This is the body of a SCARA robot's outer arm. It carries every drive in the arm. Datum: elbow axis and the inner link's top face; x runs to the tool shaft.

- Elbow reducer: 90 mm across, top face at z = 21, M3 threads on an 84 mm circle.
- Elbow motor: face at z = 30, 50 mm pilot, four M5 on 70 mm.
- Spline nut: x = 275, 56 mm body, flange pressed up against z = 17, six screws on 64 mm.
- Plates at z = 54, M4: x = 72, 94, 167, 189 at y = ±43; x = 229, 254 at y = ±39, with dowels at 229, ±45.5.
- Plate at z = 36.5, M4: x = 120, 142, y = ±43.
- Conduit bracket at z = 54: M4 at 47 out along 140°, ±10.5 across.
- Earth screw: M4 at (0, 48), z = 54.
- First roll belt's pulleys, over the floor: x = 189, 71 mm across with the belt, underside at z = 14.5; x = 130, 21 mm across, underside at z = 13.8.
- Cover: outline 395 × 128 mm, edge falling from z = 73 to 39; screws at (46, ±38), (209, ±39), into posts that end at z = 88 and 54.
- Link's stop: on the link towards the shoulder, 20 mm across, radius 76, top at z = 7; met at ±150° with 740 N.
- Lift thrust 315 N. 800 a year.

So many seats at different heights suit one casting. At 800 a year a sand casting in A356 avoids a costly die. It is a tub with 5 mm walls, open at the top, so the motors and belts go in from above.

Ribs 10 mm wide grow from the walls and floor to carry the plates. They are cast with 1.5 mm to spare on top and milled to z = 54 and 36.5, with M4 threads 13.5 mm deep. The ribs and the webs beside the cover's pillars have 1° of draft a side, as 0.5° would be too little for sand on ribs up to 42 mm high. The tallest widen by 0.7 mm a side down to the floor, and still clear the belts by 1.3 mm.

The reducer's bore and the spline nut's seat both open downwards, so one clamping can machine them parallel. A 9 mm deck between reducer and motor holds both. The neck ends at z = 1, which leaves a 1 mm running gap over the link.

The floor starts at z = 8, 1 mm above the stop. Two bosses at ±17° take M8 screws whose heads meet it; they can be replaced if they wear. The rim stays as cast, 2 mm below the cover's edge, with room for a sponge seal.

CAD program (CadQuery, mm):

```python
"""Frame. Heights here count from the table: the link's top face, the brief's z = 0, lies at 200."""

import math
import cadquery as cq

ARM_LENGTH = 275
DRAFT = 1
CAST_R = 3  # inside corners of castings
STOCK = 1.5  # left on castings where they are machined
FIT = 0.02  # play of a pilot in its H7 bore
LEAD_IN = 0.5
PITCH = {4: 0.7}
CLEAR = {3: 3.4, 4: 4.5}
COLUMN_R = 62
LINK_Z = 167
CAP_GAP = 0.2
ELBOW_STOP_R = 76
STATIONS = [(-62, 0, 180), (-53.7, 31, 150), (-31, 53.7, 120), (0, 62, 95), (50, 64, 91), (110, 64, 89), (170, 61.5, 86), (220, 57, 84), (260, 51.5, 80), (295, 43, 70), (322, 26, 42), (333, 0, 0)]
SEAM = [(-62, 273), (135, 265), (333, 239)]  # an arc: x, z
SEAM_GAP = 2
TUB = [(1.2, 236, 10.5), (1.2, 236, 10.5), (1.5, 236, 10.5), (2, 236, 11), (2.5, 234.5, 12), (3, 232, 12), (3, 229, 11), (3, 226.5, 9), (2.5, 224.5, 6.5), (2, 223, 5), (2.5, 223, 9), (3.2, 224, 12.5)]
NECK_Z, NECK_R, BELLY_Z, FRAME_WALL, SKIN_TOP_Z = 201, 49, 208, 5, 296
LUG_SEAT_D, LUG_SEAT_Z, LUG_BOSS_D, LUG_BOSS_Z, LUG_ANGLE = 14, 209.5, 18, 221, 17  # the heads of two M8 screws meet the elbow's stop
LUGS = [(ELBOW_STOP_R * math.cos(math.radians(LUG_ANGLE)), j * ELBOW_STOP_R * math.sin(math.radians(LUG_ANGLE))) for j in (-1, 1)]
LEAN_TOWARD = 140
ELBOW_GEAR = dict(outer_d=90, outer_pcd=84, length=33, seat=188)
FLANGE_SCREWS = 12
GROOVE_WIDTH, GROOVE_DEPTH = 1.35, 0.77  # of an O-ring's cord
ELBOW_MOTOR = dict(pilot=50, pcd=70, m=5)
MOTOR_SEAL = (54, 1.5)  # O-ring under a 60 mm flange
DECK_Z = 230
ELBOW_MOTOR_TURN = 45
NUT_RING_D = 56
NUT_PCD = 64
NUT_SCREWS = 6
SPLINE_SEAT_Z, NUT_BOSS_Z = 217, 223.5  # the spline nut's flange is screwed up against its seat
NOSE_COVER_D = 76
HTD5 = dict(pitch=5)
GT3 = dict(pitch=3)
ROLL_NUT_TEETH = 44
PINION_TEETH = 17
WHEEL_TEETH = 72
ROLL_TEETH = 18
ROLL_BELT_TEETH = 66
FIRST_BELT_TEETH = 88
FLOOR_CUT_Z = 212
UPPER_Z, LOWER_Z, RIB_W, RIB_Y, RIB_TRACK = 254, 236.5, 10, 43, 12.7  # machined tops of the frame's ribs
PLATE_SPAN = 22
LIFT_RIBS_X, ROLL_RIBS_X, IDLER_RIBS_X = 83, 131, 178  # each pair's middle
HOUSING_SCREWS = [(x, j * 39) for x in (229, 254) for j in (-1, 1)]
HOUSING_PINS = [(229, j * 45.5) for j in (-1, 1)]
PIN_D = 3
COVER_POSTS = [(46, j * 38, 288, 250) for j in (-1, 1)] + [(209, j * 39, UPPER_Z, 217) for j in (-1, 1)]  # x, y, top of the pillar, seat of the screw
PILLAR_D = 13
POST_D = 8.6
POST_COUNTERBORE = 8
BRACKET_SCREWS = [(47, -10.5), (47, 10.5)]
FRAME_EARTH = (0, 48)


def circle(pcd, count, start=0):
    """Places on a bolt circle."""
    return [(pcd / 2 * math.cos(math.radians(start + 360 * k / count)), pcd / 2 * math.sin(math.radians(start + 360 * k / count))) for k in range(count)]


def cylinders(places, r, start, end):
    """Upright cylinders from one height to another."""
    return cq.Workplane("XY", origin=(0, 0, start)).pushPoints(places).circle(r).extrude(end - start)


def turned(points):
    """A body of revolution about Z from its half section (radius, z)."""
    return cq.Workplane("XZ").polyline(points).close().revolve(360, (0, 0, 0), (0, 1, 0))


def bore(d, depth, above=STOCK + 1):
    """A bore with its lead-in, sunk from z = 0."""
    r = d / 2
    return turned([(0, -depth), (r, -depth), (r, -LEAD_IN), (r + LEAD_IN, 0), (r + LEAD_IN, above), (0, above)])


def bore_below(d, depth, x, z):
    """A bore in a face that looks down."""
    return bore(d, depth).rotate((0, 0, 0), (1, 0, 0), 180).translate((x, 0, z))


def seal_groove(seal, z):
    """A face groove for an O-ring, half sunk on either side of z."""
    return (
        cq.Workplane("XY", origin=(0, 0, z))
        .circle((sum(seal) + GROOVE_WIDTH * seal[1]) / 2)
        .circle((sum(seal) - GROOVE_WIDTH * seal[1]) / 2)
        .extrude(GROOVE_DEPTH * seal[1], both=True)
    )


def above(z):
    """All that lies above a height."""
    return cq.Workplane("XY", origin=(ARM_LENGTH / 2, 0, z)).box(600, 300, 200, centered=(True, True, False))


def seam_z(x):
    return sum(z * math.prod((x - v) / (u - v) for v, _ in SEAM if v != u) for u, z in SEAM)


def inside(station, by, z):
    x, y, angle = station
    return cq.Vector(x - by * math.cos(math.radians(angle)), y - by * math.sin(math.radians(angle)), z)


def eased(points, t):
    """The point at t (0 to 1) of the smooth curve that a polygon leads."""
    p = [points[0] * 2 - points[1], *points, points[-1] * 2 - points[-2]]
    k = min(int(t * (len(points) - 1)), len(points) - 2)
    u = t * (len(points) - 1) - k
    return (p[k] * (1 - u) ** 3 + p[k + 1] * (3 * u ** 3 - 6 * u * u + 4) + p[k + 2] * (-3 * u ** 3 + 3 * u * u + 3 * u + 1) + p[k + 3] * u ** 3) * (1 / 6)


def mirrored(half):
    return half + [cq.Vector(p.x, -p.y, p.z) for p in half[-2:0:-1]]


def running(steps):
    """Running totals, from 0."""
    totals = [0.0]
    for step in steps:
        totals.append(totals[-1] + step)
    return totals


def closed(ring):
    """The smooth wire through a point at each station of both sides."""
    steps = [math.dist(a[:2], b[:2]) for a, b in zip(STATIONS, STATIONS[1:])]
    return cq.Wire.assembleEdges([cq.Edge.makeSpline(ring, periodic=True, parameters=running(steps + steps[::-1]))])


def skin(lines, count):
    """A loft of evenly spaced rings through one line at each station and its mirror image."""
    fine = [[eased(line, k / 100) for line in lines] for k in range(101)]
    run = running([sum((q - p).Length for p, q in zip(a, b)) for a, b in zip(fine, fine[1:])])
    rings = []
    for k in range(count + 1):
        s = run[-1] * k / count
        i = min(sum(v <= s for v in run), 100) - 1
        t = (i + (s - run[i]) / (run[i + 1] - run[i])) / 100
        rings.append(mirrored([eased(line, t) for line in lines]))
    return cq.Workplane(obj=cq.Solid.makeLoft([closed(ring) for ring in rings]))


def tub(wall=0):
    """The frame's outer body, or with wall its room; both run on past the belly and the seam."""
    lines = []
    for station, (crease_in, crease_z, low_in) in zip(STATIONS, TUB):
        sweep, top = (crease_z - BELLY_Z) * 0.3, seam_z(station[0])
        lean = crease_in / (top - crease_z)
        shape = [(low_in + 0.9, NECK_Z - 6), (low_in + 0.4, BELLY_Z - 2), (low_in, crease_z - 2 * sweep), (low_in - 0.5, crease_z - sweep), (crease_in + (low_in - crease_in) * 0.3, crease_z - sweep * 0.3),
                 *((lean * (top - z), z) for z in (crease_z, crease_z + 3, crease_z + 9, crease_z + 22, crease_z + 40, SKIN_TOP_Z))]
        lines.append([inside(station, by + wall, z + wall / 2) for by, z in shape])
    return skin(lines, 30)


def under_seam(lift=0):
    """All that lies below the seam."""
    ends = [(x, seam_z(x) + lift) for x in (SEAM[0][0] - 40, SEAM[1][0], SEAM[2][0] + 40)]
    return (
        cq.Workplane("XZ")
        .moveTo(*ends[0])
        .threePointArc(ends[1], ends[2])
        .lineTo(ends[2][0], LINK_Z)
        .lineTo(ends[0][0], LINK_Z)
        .close()
        .extrude(2 * COLUMN_R, both=True)
    )


def pair(middle):
    return [(middle + i * PLATE_SPAN / 2, j * RIB_Y) for i in (-1, 1) for j in (-1, 1)]


def bracket_place(x, y):
    c, s = math.cos(math.radians(LEAN_TOWARD)), math.sin(math.radians(LEAN_TOWARD))
    return (x * c - y * s, x * s + y * c)


BRACKET_BOLTS = [bracket_place(x, y) for x, y in BRACKET_SCREWS]
ELBOW_FLANGE_Z = ELBOW_GEAR["seat"] + ELBOW_GEAR["length"]
ELBOW_FLANGE_BOLTS = circle(ELBOW_GEAR["outer_pcd"], FLANGE_SCREWS, 15)
ELBOW_MOTOR_BOLTS = circle(ELBOW_MOTOR["pcd"], 4, ELBOW_MOTOR_TURN + 45)
NUT_BOLTS = circle(NUT_PCD, NUT_SCREWS, 30)
UPPER_BOLTS = pair(LIFT_RIBS_X) + pair(IDLER_RIBS_X) + HOUSING_SCREWS + BRACKET_BOLTS + [FRAME_EARTH]
RIB_THREAD, PIN_DEPTH = 13.5, 7
DECK_R, DECK_FACE_D, HEAD_SEAT_D, NUT_BOSS_R = 55, 81, 6.35, 46
RIBS = ([(x, y, math.copysign(90, y), RIB_W, UPPER_Z) for x, y in pair(LIFT_RIBS_X) + pair(IDLER_RIBS_X) + HOUSING_SCREWS] + [(x, y, math.copysign(90, y), RIB_W, LOWER_Z) for x, y in pair(ROLL_RIBS_X)]
        + [(x, y, LEAN_TOWARD, RIB_W - 1, UPPER_Z) for x, y in BRACKET_BOLTS] + [(*FRAME_EARTH, 90, RIB_W - 1, UPPER_Z)] + [(x, y, math.copysign(90, y), PILLAR_D, UPPER_Z) for x, y, _, _ in COVER_POSTS])
RIB_CUTS = ([((x - 17, j * RIB_Y), (x + 17, j * RIB_Y), z) for x, z in ((LIFT_RIBS_X, UPPER_Z), (ROLL_RIBS_X, LOWER_Z)) for j in (-1, 1)]
            + [((IDLER_RIBS_X - 17, j * y), (HOUSING_SCREWS[-1][0] + 6, j * y), UPPER_Z) for y in (RIB_Y - 5, RIB_Y + 2) for j in (-1, 1)]
            + [(bracket_place(BRACKET_SCREWS[0][0] - 0.5, -13), bracket_place(BRACKET_SCREWS[0][0] - 0.5, 13), UPPER_Z)]
            + [((FRAME_EARTH[0] - 3, FRAME_EARTH[1]), (FRAME_EARTH[0] + 3, FRAME_EARTH[1]), UPPER_Z)])


def frame_body():
    """The casting's outside, with stock under the neck; it runs on above the seam."""
    return tub().cut(turned([(0, LINK_Z), (0, NECK_Z - STOCK), (NECK_R - STOCK, NECK_Z - STOCK), (NECK_R + BELLY_Z - NECK_Z, BELLY_Z), (400, BELLY_Z), (400, LINK_Z)]))


def frame_room():
    return tub(FRAME_WALL).intersect(above(BELLY_Z + FRAME_WALL)).faces("<Z").edges().fillet(CAST_R)


def frame_bosses():
    """Deck, bosses, ribs and pillars as cast, ending inside the wall"""
    floor = BELLY_Z + FRAME_WALL - 1
    bosses = cq.Workplane(obj=cq.Solid.makeCone(DECK_R, DECK_R - 0.6, DECK_Z + STOCK - floor, cq.Vector(0, 0, floor)))
    for x, y, toward, width, top in RIBS:
        height = top + STOCK - floor
        foot = width + 2 * height * math.tan(math.radians(DRAFT))
        bosses = bosses.union(
            cq.Workplane("XY", origin=(x, y, floor))
            .transformed(rotate=(0, 0, toward))
            .center(15, 0)
            .slot2D(30 + foot, foot)
            .extrude(height, taper=DRAFT)
        )
    bosses = bosses.union(cq.Solid.makeCone(NUT_BOSS_R + 3, NUT_BOSS_R + 2.5, NUT_BOSS_Z - floor, cq.Vector(ARM_LENGTH + 6, 0, floor)))
    for x, y in LUGS:
        bosses = bosses.union(cq.Solid.makeCone(LUG_BOSS_D / 2 + 0.3, LUG_BOSS_D / 2, LUG_BOSS_Z - floor, cq.Vector(x, y, floor)))
    for x, y, top, _ in COVER_POSTS[:2]:
        bosses = bosses.union(cq.Solid.makeCone(PILLAR_D / 2 - 1, POST_D / 2 + 0.4, top + STOCK - UPPER_Z, cq.Vector(x, y, UPPER_Z)))
        # a web from the pillar to the deck
        height = DECK_Z + STOCK - floor
        spread = 2 * height * math.tan(math.radians(DRAFT))
        bosses = bosses.union(
            cq.Workplane("XY", origin=(x, y, floor))
            .transformed(rotate=(0, 0, math.degrees(math.atan2(y, x))))
            .center(-PILLAR_D / 2, 0)
            .rect(PILLAR_D + spread, PILLAR_D - 1 + spread)
            .extrude(height, taper=DRAFT)
        )
    cover_room = tub().cut(tub(FRAME_WALL + 0.5)).cut(under_seam(-SEAM_GAP))  # room for the cover's wall
    return bosses.intersect(tub(FRAME_WALL - 1)).cut(cover_room)


def pitch_r(teeth, form):
    return teeth * form["pitch"] / (2 * math.pi)


def belt_span(form, first, second, teeth):
    """The distance between the two pulleys of a toothed belt."""
    r1, r2 = pitch_r(first, form), pitch_r(second, form)
    length = teeth * form["pitch"]
    span = length / 3
    for _ in range(20):
        slant = math.asin((r1 - r2) / span)
        span = (length - r1 * (math.pi + 2 * slant) - r2 * (math.pi - 2 * slant)) / (2 * math.cos(slant))
    return span


IDLER_X = ARM_LENGTH - belt_span(HTD5, PINION_TEETH, ROLL_NUT_TEETH, ROLL_BELT_TEETH)
ROLL_X = IDLER_X - belt_span(GT3, ROLL_TEETH, WHEEL_TEETH, FIRST_BELT_TEETH)
FLOOR_CUTS = [(IDLER_X, 73), (ROLL_X, 30)]  # x, across

frame = (
    frame_body()
    .intersect(under_seam(-SEAM_GAP))
    .cut(frame_room())
    .union(frame_bosses())
    .intersect(above(NECK_Z))
)

# Underside: the reducer's bore, the spline nut's seat, the stop's screws, the cover's screws
frame = (
    frame.cut(bore_below(ELBOW_GEAR["outer_d"], ELBOW_FLANGE_Z - NECK_Z, 0, NECK_Z))
    .cut(cylinders([(ARM_LENGTH, 0)], NOSE_COVER_D / 2 + CAP_GAP, BELLY_Z, SPLINE_SEAT_Z))
    .cut(cylinders([(ARM_LENGTH + x, y) for x, y in NUT_BOLTS], 2, BELLY_Z, NUT_BOSS_Z))
    .cut(bore_below(NUT_RING_D, NUT_BOSS_Z - SPLINE_SEAT_Z, ARM_LENGTH, SPLINE_SEAT_Z))
    .cut(cylinders(LUGS, LUG_SEAT_D / 2, BELLY_Z, LUG_SEAT_Z))
    .cut(cylinders(LUGS, 4, BELLY_Z, LUG_BOSS_Z))
)
for x, y, top, seat in COVER_POSTS:
    frame = (
        frame.cut(cylinders([(x, y)], POST_COUNTERBORE / 2, BELLY_Z, seat))
        .cut(cylinders([(x, y)], CLEAR[4] / 2, BELLY_Z, top + STOCK))
        .cut(cylinders([(x, y)], RIB_TRACK / 2, top, top + 2 * STOCK))
    )

# Deck of the elbow motor
frame = (
    frame.cut(cylinders([(0, 0)], DECK_FACE_D / 2, DECK_Z, DECK_Z + 2 * STOCK))
    .cut(bore(ELBOW_MOTOR["pilot"], DECK_Z - ELBOW_FLANGE_Z).translate((0, 0, DECK_Z)))
    .cut(cylinders(ELBOW_FLANGE_BOLTS, HEAD_SEAT_D / 2, DECK_Z, DECK_Z + 2 * STOCK))
    .cut(cylinders(ELBOW_FLANGE_BOLTS, CLEAR[3] / 2, ELBOW_FLANGE_Z, DECK_Z))
    .cut(cylinders(ELBOW_MOTOR_BOLTS, ELBOW_MOTOR["m"] / 2, ELBOW_FLANGE_Z, DECK_Z))
    .cut(seal_groove(MOTOR_SEAL, DECK_Z))
)

# The floor under the first roll belt's pulleys
for x, d in FLOOR_CUTS:
    frame = frame.cut(cylinders([(x, 0)], d / 2, FLOOR_CUT_Z, FLOOR_CUT_Z + 2 * STOCK))

# Tops of the ribs and their threads
for start, end, z in RIB_CUTS:
    angle = math.degrees(math.atan2(end[1] - start[1], end[0] - start[0]))
    frame = frame.cut(
        cq.Workplane("XY", origin=((start[0] + end[0]) / 2, (start[1] + end[1]) / 2, z))
        .slot2D(math.dist(start, end) + RIB_TRACK, RIB_TRACK, angle)
        .extrude(2 * STOCK)
    )
for places, z in ((UPPER_BOLTS, UPPER_Z), (pair(ROLL_RIBS_X), LOWER_Z)):
    frame = (
        frame.cut(cylinders(places, 4 / 2, z - RIB_THREAD, z))
        .cut(cylinders(places, (4 - PITCH[4]) / 2, z - RIB_THREAD - 3 * PITCH[4], z))  # drilled three pitches deeper
    )
frame = frame.cut(cylinders(HOUSING_PINS, (PIN_D - FIT) / 2, UPPER_Z - PIN_DEPTH, UPPER_Z))

result = frame
```
